The rear bearing fixes a servo motor's shaft lengthwise, and it needs a seat inside the aluminium end shield. Take the shield's joint face as zero and rearward as positive.

The shield's hub has a 32.00 mm bore from -3.6 to 8.6, with flat ends. The bearing, 26 mm outside and 8 mm wide, lies from -1.6 to 6.4 and goes in from the front. It carries 104 N radially, 130 N rearward and up to 74 N forward. In assembly a 15 mm press sleeve has to reach its inner ring from behind. A plastic carrier for the encoder is centred on your part by a pilot 20.9 mm across, which reaches in from 8.6 to 7.1. The spinning rotor's end, 37 mm across, is at -5.4. The shield reaches 115 °C and the bearing must not loosen. One per motor, 20,000 a year.

A rearward push of 130 N should end on metal, not on a press fit. So the part has a flange, 34 mm across and 1 mm thick, against the hub's front face, and a lip behind the bearing. Forward, a standard circlip holds the bearing; its groove is 27.2 mm across and 1.3 mm wide, directly in front of the bearing.

C45 steel expands like the bearing, so the fit survives the heat. The outside is 32.05 mm; at 115 °C 11e-6 x 95 x 32 = 0.033 mm of that grip goes and 0.017 mm remains. The seat is bored to 26.02 mm, because pressing closes it a little.

The lip is 2 mm thick with a 21 mm hole. The press sleeve passes it with 3 mm to spare at each side, and the encoder's carrier is centred in it. Seat and lip are bored in one chucking, so the encoder is centred on the bearing itself. The front end stops at -4.6, 0.8 mm from the rotor.

The model, in FreeCAD:

```python
"""Rear liner. It holds the bearing between its lip and the circlip, and centres the encoder's seat."""

import FreeCAD as App
import Part
from FreeCAD import Vector

HOUSING_L = 72
LEAD_IN = 0.3
LINER_GRIP = 0.05
REAR_BEARING = (10, 26, 8)
REAR_BEARING_Z = 70.4
HOLDER_Z = REAR_BEARING_Z + REAR_BEARING[2]
SPIGOT_L = 3.6
REAR_HUB_Z = -SPIGOT_L
REAR_LINER_D, REAR_LINER_END, REAR_FLANGE, LIP_D = 32, 8.4, (34, 1), 21
REAR_PLAY = 0.02  # pressed in, the liner keeps 0.005 to 0.01 of this: an H6 seat
CLIP_GROOVE = 27.2
CLIP_SLOT = 1.3


def half_section(points):
    """The closed outline (radius, z) of a round piece."""
    corners = [Vector(r, 0, z) for r, z in points]
    return Part.Face(Part.makePolygon(corners + corners[:1]))


def rear_liner_outside():
    """(radius, z) from the rear end to the flange."""
    r = (REAR_LINER_D + LINER_GRIP) / 2
    return [(r - LEAD_IN, REAR_LINER_END), (r, REAR_LINER_END - LEAD_IN), (r, REAR_HUB_Z), (REAR_FLANGE[0] / 2, REAR_HUB_Z), (REAR_FLANGE[0] / 2, REAR_HUB_Z - REAR_FLANGE[1])]


seat, front, face_z, lip_z = (REAR_BEARING[1] + REAR_PLAY) / 2, REAR_HUB_Z - REAR_FLANGE[1], REAR_BEARING_Z - HOUSING_L, HOLDER_Z - HOUSING_L
liner = half_section([
    *rear_liner_outside(), (seat + LEAD_IN, front), (seat, front + LEAD_IN), (seat, face_z - CLIP_SLOT), (CLIP_GROOVE / 2, face_z - CLIP_SLOT), (CLIP_GROOVE / 2, face_z),
    (seat, face_z), (seat, lip_z), (LIP_D / 2, lip_z), (LIP_D / 2, REAR_LINER_END - LEAD_IN), (LIP_D / 2 + LEAD_IN, REAR_LINER_END)]).revolve(Vector(0, 0, 0), Vector(0, 0, 1), 360)

result = liner
Part.show(result)
```
